Customers fix cameras and cargo to a robot's deck anywhere along its length, with slot 10 hammer nuts: 19 mm long, turned a quarter after they drop in, with a 3 mm collar in the slot. Two of these pieces lie on the flat deck, 80 mm each side of the centreline, and the flat ends 103 mm out. M5 threads under the deck stand 245 and 325 mm each way from the middle, and take button-head screws with heads 9.5 mm wide and 2.75 mm high. Together the pair carries 490 N, and they add to a robot that should stay below 350 mm, with the deck at 295. Moulded end caps with two tongues have to plug into the ends. It is used in rain and sun, and 400 are needed a year.

A constant section with a slot is what extrusion does, so this is a 690 mm length of slotted 6063-T6 profile, sawn and drilled. The bare alloy stands the weather. It covers the outer screws with 20 mm to spare at each end.

The section is 40 × 15 mm. The slot is 10.2 mm wide between 3 mm lips, which match the nut's collar. Below them the chamber is 20.5 mm wide, so a 19 mm nut can turn, and 6.6 mm high.

The M5 screws go through a 2.5 mm floor. Their heads lie in a trough under the chamber and end just below it, so nuts slide over them and no stretch of the slot is lost.

A hollow cell, 6 × 11 mm, runs along each side. It saves metal and takes the end caps' tongues. The top stands at 310 mm, well under the limit.

The part in OpenSCAD (millimetres):

```openscad
// Rail, drawn about its own middle: x runs along it, y across, and z up from its underside, which lies on the deck.

$fn = 96;
eps = 0.01;

RAIL_LENGTH = 690;
RAIL_W = 40;
RAIL_H = 15;
RAIL_SLOT = [[5.1, 15], [5.1, 12], [10.25, 12], [10.25, 5.4], [7, 2.5]];  // half of a slot 10: a 19 mm hammer nut with its 3 mm collar turns under the lips
RAIL_CELL = [6, 11];
RAIL_CELL_Y = 15;
RAIL_SCREWS = [-325, -245, 245, 325];
SCREW_D = 5.5;
EDGE_R = 1;    // outer edges of the rail
INNER_R = 0.5; // corners of the slot and the cells

// Points and their mirror images in the first coordinate, in order round an outline.
function paired(points) = concat(
    points,
    [for (i = [len(points) - 1 : -1 : 0]) [-points[i][0], points[i][1]]]
);

// Rounds the outer corners of a sketch.
module round_outer(r) {
    offset(r = r) offset(delta = -r) children();
}

// The slot, run out above the top of the rail.
module slot() {
    round_outer(INNER_R)
        polygon(paired(concat([[RAIL_SLOT[0][0], RAIL_H + 1]], RAIL_SLOT)));
}

module rail_section() {
    difference() {
        // rounds the edges of the lips
        round_outer(INNER_R)
            difference() {
                round_outer(EDGE_R)
                    translate([-RAIL_W / 2, 0]) square([RAIL_W, RAIL_H]);
                slot();
            }
        for (y = [-RAIL_CELL_Y, RAIL_CELL_Y])
            translate([y, RAIL_H / 2])
                round_outer(INNER_R) square(RAIL_CELL, center = true);
    }
}

module rail() {
    difference() {
        rotate([90, 0, 90])
            linear_extrude(height = RAIL_LENGTH, center = true)
                rail_section();
        // screw holes, up into the floor of the slot
        for (x = RAIL_SCREWS)
            translate([x, 0, -eps])
                cylinder(d = SCREW_D, h = RAIL_SLOT[4][1] + 2 * eps);
    }
}

rail();
```
